Each corner of a welding table needs a seat for its leg: 1200 a year. Put the datum on the leg's axis, level with the lower edges of the table's sides.

The two sides meeting in the corner are 25 mm thick steel, with inner faces at x = -27 and y = -27. The leg is a 101.6 mm square tube with a flush plate in its end, and it bears upward on the datum plane, partly on the sides' lower edges. An M24 screw comes up on the axis, reaches 30 mm above the plane and is tightened to 300 Nm. An 8 mm spring pin at (32, 32) keeps the leg from turning.

Bolt holes in the sides begin 34.5 mm above the plane and must stay free, welds included. The leg brings 10 kN upward and 360 Nm in any direction.

The seat has to be in one plane with the sides' lower edges, so it is welded into the corner first and milled together with them. S355 suits both steps. The blank is flame cut with stock on the seat.

Thickness is held from two directions. The M24 thread wants at least its own diameter, and the bolt holes start at 34.5 mm. At 28 mm the thread is 1.17 diameters long, and 6.5 mm remains for a 6 mm fillet weld on top. Below, 8 mm bevels along both sides take a weld that is milled flush.

An 80 mm square reaches from the sides to 53 mm past the axis, just beyond the tube's 50.8, so the tube's inner edges land on it. The free corner is rounded by 6 mm. The pin is pressed into an 8 mm through hole, drilled and faced in the same setting as the thread.

The model, in build123d:

```python
"""Leg pad. The origin lies on the leg's axis; the aprons stand at -x and -y."""

from build123d import *

PLATE = 25  # plate and aprons: the grip of a system 28 clamping bolt
PAD, PAD_T, PAD_R, PAD_VEE = 80, 28, 6, 8
LEG_INSET = 52  # from the table's sides to a leg's axis
PIN_AT = 32
M24 = 24
PIN_D = 8

corner = PLATE - LEG_INSET
with BuildPart() as pad:
    with BuildSketch() as outline:
        with Locations((corner, corner)):
            Rectangle(PAD, PAD, align=Align.MIN)
        fillet(outline.vertices().sort_by_distance((PAD, PAD))[0], PAD_R)
    extrude(amount=PAD_T)
    seat = pad.edges().group_by(Axis.Z)[0]
    chamfer([seat.sort_by(Axis.X)[0], seat.sort_by(Axis.Y)[0]], PAD_VEE)
    Hole(M24 / 2)
    with Locations((PIN_AT, PIN_AT)):
        Hole(PIN_D / 2)

result = pad.part
```
